Design the shelf that carries a dome camera and two lamps beside the base of a survey arm, two a year. Measure from the vertical face it bolts to (y = 0), that face's centreline (x = 0) and the camera's seat (z = 0, facing up): the face has two M5 threads at x = ±34.5, z = -12, and the 0.6 kg camera, 114 mm across, stands at x = -3, y = 75 on three M4 screws from below on a 64 mm circle, one of them pointing straight away from the face, with its cable leaving through the middle. Lamp brackets take M3 threads at x = 52 and -84, each at y = 28 and 104, and a cable harness climbs past the face in a way 20 mm wide that reaches out to y = 17.

The load is small: about 1.2 kg with the shelf itself, 70 mm out, is 0.8 N m. The fixings set the shape. The M5 heads, 8.5 mm across and 12 mm below the seat, must lie under the plate, so the shelf is 21 mm deep at the face while the plate is only 6 mm.

I mill it from 6061-T6. A pocket from below leaves an 8 mm wall against the face and 5 mm ribs down both sides, which taper into the plate 86 mm out. The plate is 180 mm wide to take both lamps and ends at y = 112, just past the outermost camera screw; the camera overhangs it by 20 mm.

The lamps' M3 threads go right through the 6 mm plate, a 20 mm hole passes the camera's cable, and an open slot lets the harness by. One end has four 3 mm holes, 5 mm deep.

The model, in build123d:

```python
"""Side shelf. Here the face it bolts to lies at y = 70 and the camera's seat at z = -28; x is as in the brief."""

import math
from dataclasses import dataclass, replace
from build123d import *

BOSS_D = 9.5
PITCH = {2: 0.4, 2.5: 0.45, 3: 0.5, 4: 0.7, 5: 0.8, 6: 1}
CLEARANCE = {2: 2.4, 2.5: 2.9, 3: 3.4, 4: 4.5, 5: 5.5, 6: 6.6}  # ISO 273 medium
COUNTERBORE = {2: 4.4, 2.5: 5.2, 3: 6.5, 4: 8, 5: 9.5, 6: 11}
CAP = "ISO4762"
BUTTON = "ISO7380"
YOKE_IDLE = 70
YOKE_WAY = 20
SIDE_DOME = (-3, 145, -28)
SIDE_SHELF_H = 21
SHELF_PLATE = 6
CUT = Mode.SUBTRACT
ABOVE, BELOW = (Align.CENTER, Align.CENTER, Align.MIN), (Align.CENTER, Align.CENTER, Align.MAX)
AXES = {"x": Vector(1, 0, 0), "y": Vector(0, 1, 0), "z": Vector(0, 0, 1)}


def direction(way):
    return AXES[way[1]] * (1 if way[0] == "+" else -1)


def point(axis, level, u=0, v=0):
    """A point of the plane square to an axis; u and v are the other two coordinates in the order x, y, z."""
    return Vector({"x": (level, u, v), "y": (u, level, v), "z": (u, v, level)}[axis])


def facing(way, level, u=0, v=0, heading=0):
    """A place on that plane whose z points along way and whose x points to heading."""
    return Plane(point(way[1], level, u, v), point(way[1], 0, *polar(1, heading)), direction(way)).location


def polar(radius, angle, about=(0, 0)):
    return about[0] + radius * math.cos(math.radians(angle)), about[1] + radius * math.sin(math.radians(angle))


def bolt_circle(diameter, count, start=0, about=(0, 0)):
    return [polar(diameter / 2, start + 360 * k / count, about) for k in range(count)]


def outline(*corners):
    """Sketch of a polygon; a corner (u, v, r) is rounded."""
    points = [c[:2] for c in corners]
    if sum(a[0] * b[1] - a[1] * b[0] for a, b in zip(points, points[1:] + points[:1])) < 0:
        points.reverse()
    with BuildSketch(mode=Mode.PRIVATE) as sketch:
        Polygon(*points, align=None)
        for u, v, radius in (c for c in corners if len(c) == 3 and c[2]):
            fillet(sketch.vertices().sort_by_distance((u, v, 0))[0], radius)
    return sketch.sketch


def oblong(u0, u1, v0, v1, radius=0):
    return outline((u0, v0, radius), (u1, v0, radius), (u1, v1, radius), (u0, v1, radius))


def laid(axis, level, sketch):
    plane = {"x": Plane.YZ.offset(level), "y": Plane.XZ.offset(-level), "z": Plane.XY.offset(level)}[axis]
    return sketch.face().moved(plane.location)


def slab(axis, start, end, sketch, mode=Mode.ADD):
    """Extrudes a sketch along an axis from start to end."""
    extrude(laid(axis, min(start, end), sketch), abs(end - start), dir=AXES[axis], mode=mode)


def holes(way, level, spots, diameter, depth):
    """Flat-bottomed holes into the face that looks along way."""
    with Locations(*[facing(way, level, *spot) for spot in spots]):
        Cylinder(diameter / 2, depth, align=BELOW, mode=CUT)


@dataclass(frozen=True)
class Screws:
    """A set of screws. Each place lies on the tapped face, with z toward the head; grip is what is clamped."""
    thread: float
    length: float
    grip: float
    places: tuple
    head: str = CAP

    def at(self, *frames):
        return replace(self, places=tuple(frame * place for frame in frames for place in self.places))

    def __add__(self, other):
        return replace(self, places=self.places + other.places)

    def without(self, other):
        return replace(self, places=tuple(place for place in self.places if all((place.position - taken.position).length > 1 for taken in other.places)))

    @property
    def depth(self):
        return math.ceil(self.length - self.grip + 3.5 * PITCH[self.thread])

    @property
    def heads(self):
        return [place * Pos(0, 0, self.grip) for place in self.places]

    def tap(self, depth=None):
        with Locations(*self.places):
            Cylinder(self.thread / 2, depth or self.depth, align=BELOW, mode=CUT)

    def clear(self, sink=0):
        with Locations(*self.places):
            Cylinder(CLEARANCE[self.thread] / 2, self.grip, align=ABOVE, mode=CUT)
        if sink:
            with Locations(*self.heads):
                Cylinder(COUNTERBORE[self.thread] / 2, sink, align=ABOVE, mode=CUT)

    def bosses(self, skin, reach=60):
        """Hollow bosses from the tapped face out to a cover's skin."""
        for place in self.places:
            add(Solid.make_cylinder(BOSS_D / 2, reach, Plane(place)) & skin)
        self.clear(sink=reach)

    def threads(self, depth=None):
        return [{"male": False, "d": self.thread, "pitch": PITCH[self.thread], "from": list(place.position),
                 "to": list((place * Pos(0, 0, -(depth or self.depth))).position)} for place in self.places]


def screws(thread, length, grip, way, level, spots, head=CAP):
    return Screws(thread, length, grip, tuple(facing(way, level, *spot) for spot in spots), head)


def skin(rows, inset=0, mode=Mode.ADD):
    """Lofts a sculpted body through rows; an inset one is the room inside, and runs out at both ends."""
    sections = []
    for k, (z, x0, x1, y0, y1, *radii) in enumerate(rows):
        z += inset / 8 * ((k == len(rows) - 1) - (k == 0))
        x0, x1, y0, y1, front, rear = x0 + inset, x1 - inset, y0 + inset, y1 - inset, radii[0] - inset, radii[-1] - inset
        sections.append(laid("z", z, outline((x0, y0, rear), (x1, y0, front), (x1, y1, front), (x0, y1, rear))))
    loft(sections, mode=mode)


SIDE_SHELF_SCREWS = screws(5, 16, 8, "+y", YOKE_IDLE, [(-34.5, -40), (34.5, -40)])
DOME_SCREWS = screws(4, 12, SHELF_PLATE, "-z", 0, bolt_circle(64, 3, 90))
SIDE_BARS = [Pos(65, 136, SIDE_DOME[2]), Pos(-97, 136, SIDE_DOME[2]) * Rot(0, 0, 180)]
BAR_FOOT_SCREWS = screws(3, 10, 5, "+z", 0, [(-13, -38), (-13, 38)], BUTTON)

top, edge = SIDE_DOME[2], 182
with BuildPart() as shelf:
    slab("z", top - SIDE_SHELF_H, top, outline((44, YOKE_IDLE), (74, 92), (74, edge, 6), (-106, edge, 6), (-106, 92), (-44, YOKE_IDLE)))
    slab("x", -110, 80, outline((84, top - SIDE_SHELF_H), (edge - 26, top - SHELF_PLATE), (edge, top - SHELF_PLATE), (edge, top - SIDE_SHELF_H)), CUT)
    slab("z", top - SIDE_SHELF_H, top - SHELF_PLATE, outline((42, YOKE_IDLE + 8, 9), (69, 97, 9), (69, 220), (-101, 220), (-101, 97, 9), (-42, YOKE_IDLE + 8, 9)), CUT)
    slab("z", top - SIDE_SHELF_H, top, oblong(-YOKE_WAY / 2, YOKE_WAY / 2, YOKE_IDLE - 10, YOKE_IDLE + 17, 7), CUT)  # way of the harness
    SIDE_SHELF_SCREWS.clear()
    DOME_SCREWS.at(Pos(*SIDE_DOME)).clear()
    BAR_FOOT_SCREWS.at(*SIDE_BARS).tap(SHELF_PLATE)
    holes("+z", top, [SIDE_DOME[:2]], 20, SHELF_PLATE)
    holes("+x", 74, [(104, top - 11), (118, top - 9), (104, top - 3.5), (118, top - 3.5)], 3, 5)

result = shelf.part
```
